A magnetic ring must turn with the motor shaft of a robot joint, so that a sensor can read the shaft's angle. Design its carrier. Heights run from the rear face of the shaft's rear bearing.

- Shaft: steel journal of 17.01 mm, ending at 3.4 mm. The bearing's inner ring is 18.8 mm across.
- Magnetic ring: 30.5 × 44.5 × 1 mm, underside at 4.8 mm, centred on the shaft.
- Fixed parts round it leave 20.2 mm diameter up to 2.0 mm, and 48 mm above that.
- A second ring, 29.5 mm across, turns slowly inside the first, with its own carrier from 3.9 mm upwards. The fixed board with the sensor begins at 7.1 mm.
- It runs at 3,000 rpm and up to 90 °C, and must not slip.
- Yearly need: 2,000.

The hub is 7075-T6 and is pressed on the journal with 0.07 mm of grip. Aluminium outgrows steel by about 11.5 × 10⁻⁶ × 17 × 70 = 0.014 mm between 20 and 90 °C, so most of the grip remains. A press fit needs no screw, and there is no room for one.

A neck of 18.8 mm passes the fixed parts and stops on the bearing's inner ring, which sets the height of the magnetic ring. Above it the hub spreads into a disc only 0.9 mm thick. That leaves 0.5 mm below the slow ring's carrier.

The rim rises to the ring's seat at 4.8 mm. A lip 0.6 mm high centres the ring by its outside, with 0.04 mm for glue. Bore and ring seat are turned in one chucking, so the ring runs true. The outside is 46 mm.

CAD program (CadQuery, mm):

```python
"""Motor code hub. Heights count from the joint's output face; the rear bearing's rear face lies at 56.2."""

import cadquery as cq

SEAM, LEAD = 0.15, 0.3  # edge breaks at seams, lead-ins at fits
BOND = 0.04
BEARING_GRIP = 0.01
HUB_GRIP = 0.07
REAR_BEARING, REAR_Z = (17, 23, 4), 52.2  # 6703
REAR_JOURNAL = REAR_BEARING[0] + BEARING_GRIP
SHOULDER = 0.9  # how far a shoulder covers a bearing's ring
SHAFT_TOP = 59.6
CODE_Z = 61
MOTOR_CODE = (30.5, 44.5)
MOTOR_HUB_D, MOTOR_HUB_Z, CODE_LIP_H = 46, 58.7, 0.6

REAR_TOP = REAR_Z + REAR_BEARING[2]
LIP_TOP = CODE_Z + CODE_LIP_H

bore, code = (REAR_JOURNAL - HUB_GRIP) / 2, (MOTOR_CODE[1] + BOND) / 2
neck = REAR_BEARING[0] / 2 + SHOULDER
rim = MOTOR_HUB_D / 2

result = (
    cq.Workplane("XZ")
    .polyline([
        (bore, REAR_TOP + LEAD),
        (bore + LEAD, REAR_TOP),
        (neck, REAR_TOP),
        (neck, MOTOR_HUB_Z),
        (rim - SEAM, MOTOR_HUB_Z),
        (rim, MOTOR_HUB_Z + SEAM),
        (rim, LIP_TOP),
        (code + SEAM, LIP_TOP),
        (code, LIP_TOP - SEAM),
        (code, CODE_Z),
        (MOTOR_CODE[0] / 2, CODE_Z),
        (MOTOR_CODE[0] / 2, SHAFT_TOP),
        (bore, SHAFT_TOP),
    ])
    .close()
    .revolve(360, (0, 0), (0, 1))
)
```
